This pinion takes the drive from a small brushless motor into a servo's gear train, at up to 28,000 rpm and 27.5 mN m. Heights count from the motor's front face: the 1.2 mm shaft has a flat 0.5 mm from its axis between 0.4 and 2.6 mm; the driven wheel has 41 teeth of module 0.3, 25 degree pressure angle and -0.45 profile shift, lies 7.35 mm away between 1.2 and 2.4 mm, and must turn 5.125 times slower. The pinion enters through, and runs in, a 3.6 mm hole that is closed at 2.9 mm; grease is present, and 1,200 are made each year.

The ratio gives eight teeth. At 25 degrees an eight-tooth gear needs a shift of about 0.29 to avoid undercut; +0.45 matches the wheel and thickens the roots. The tips measure 3.18 mm, which leaves 0.21 mm all round in the hole.

The root circle is 1.92 mm over a 1.2 mm bore, so only 0.36 mm of metal remains. A heavy press would strain it. The bore is therefore just 0.004 mm under the shaft, and its broached flat carries the torque.

The pinion is 2.2 mm long, the length of the shaft's flat, and overlaps the wheel at both faces. It is hobbed in 420 stainless and hardened, because each of its teeth works five times as often as the wheel's.

CAD program (FreeCAD, mm):

```python
"""Motor pinion. Z counts from its lower end, which sits 0.4 mm above the motor's front face."""

import math
import FreeCAD as App
import Part
from FreeCAD import Vector

STAGE_1 = (0.3, 8, 41, 0.45, -0.45)  # module, pinion teeth, wheel teeth, pinion's shift, wheel's shift
PRESSURE_ANGLE, BACKLASH = 25, 0.012  # each tooth is so much thinner
PINION_ADDENDUM = 0.85
FILLET_H, FILLET_W = 0.45, 0.3  # of the teeth's roots, in modules
MOTOR_PINION_L = 2.2
MOTOR_SHAFT_D, MOTOR_FLAT_X, MOTOR_PINION_PRESS = 1.2, 0.5, 0.004  # a light press: the flat carries the torque


def polar(r, angle):
    return Vector(r * math.cos(math.radians(angle)), r * math.sin(math.radians(angle)), 0)


def tip_d(module, teeth, shift, addendum=1):
    return module * (teeth + 2 * shift + 2 * addendum)


def root_d(module, teeth, shift):
    return module * (teeth + 2 * shift - 2.5)


def flank(module, teeth, shift, outside, thinning):
    """One involute flank from the root's fillet to the tip, as (radius, degrees from the tooth's middle)."""
    a = math.radians(PRESSURE_ANGLE)
    base, start = module * teeth * math.cos(a) / 2, root_d(module, teeth, shift) / 2 + FILLET_H * module
    half = (math.pi / 2 + 2 * shift * math.tan(a) - thinning / module) / teeth + math.tan(a) - a
    rolls = [(r, math.sqrt(max((r / base) ** 2 - 1, 0))) for r in (start + (outside / 2 - start) * k / 4 for k in range(5))]
    return [(r, math.degrees(half - t + math.atan(t))) for r, t in rolls]


def spline(points):
    curve = Part.BSplineCurve()
    curve.interpolate(points)
    return curve


def toothed(module, teeth, shift, outside, thinning):
    """The outline of a gear, with a tooth on +X."""
    side, pitch, root = flank(module, teeth, shift, outside, thinning), 360 / teeth, root_d(module, teeth, shift) / 2
    (start, waist), (tip, land) = side[0], side[-1]
    spread = math.degrees(FILLET_W * module / root)
    foot = [(root, waist + spread), (root + 0.3 * FILLET_H * module, waist + 0.35 * spread), (start, waist)]
    curves = []
    for at in (k * pitch for k in range(teeth)):
        curves += [
            Part.Arc(*[polar(r, at - w) for r, w in foot]),
            spline([polar(r, at - w) for r, w in side]),
            Part.Arc(polar(tip, at - land), polar(tip, at), polar(tip, at + land)),
            spline([polar(r, at + w) for r, w in reversed(side)]),
            Part.Arc(*[polar(r, at + w) for r, w in reversed(foot)]),
            Part.LineSegment(polar(root, at + waist + spread), polar(root, at + pitch - waist - spread)),
        ]
    return Part.Face(Part.Wire([c.toShape() for c in curves]))


def pinion_d(stage):
    return tip_d(stage[0], stage[1], stage[3], PINION_ADDENDUM)


def pinion_teeth(stage):
    return toothed(stage[0], stage[1], stage[3], pinion_d(stage), BACKLASH)


def motor_shaft_section(d):
    """The corners of a round with its flat toward +X."""
    first = math.degrees(math.acos(2 * MOTOR_FLAT_X / MOTOR_SHAFT_D))
    return [polar(d / 2, first + (360 - 2 * first) * k / 36) for k in range(37)]


length = Vector(0, 0, MOTOR_PINION_L)
corners = motor_shaft_section(MOTOR_SHAFT_D - MOTOR_PINION_PRESS)
bore = Part.Face(Part.makePolygon(corners + corners[:1])).extrude(length)

result = pinion_teeth(STAGE_1).extrude(length).cut(bore)
Part.show(result)
```
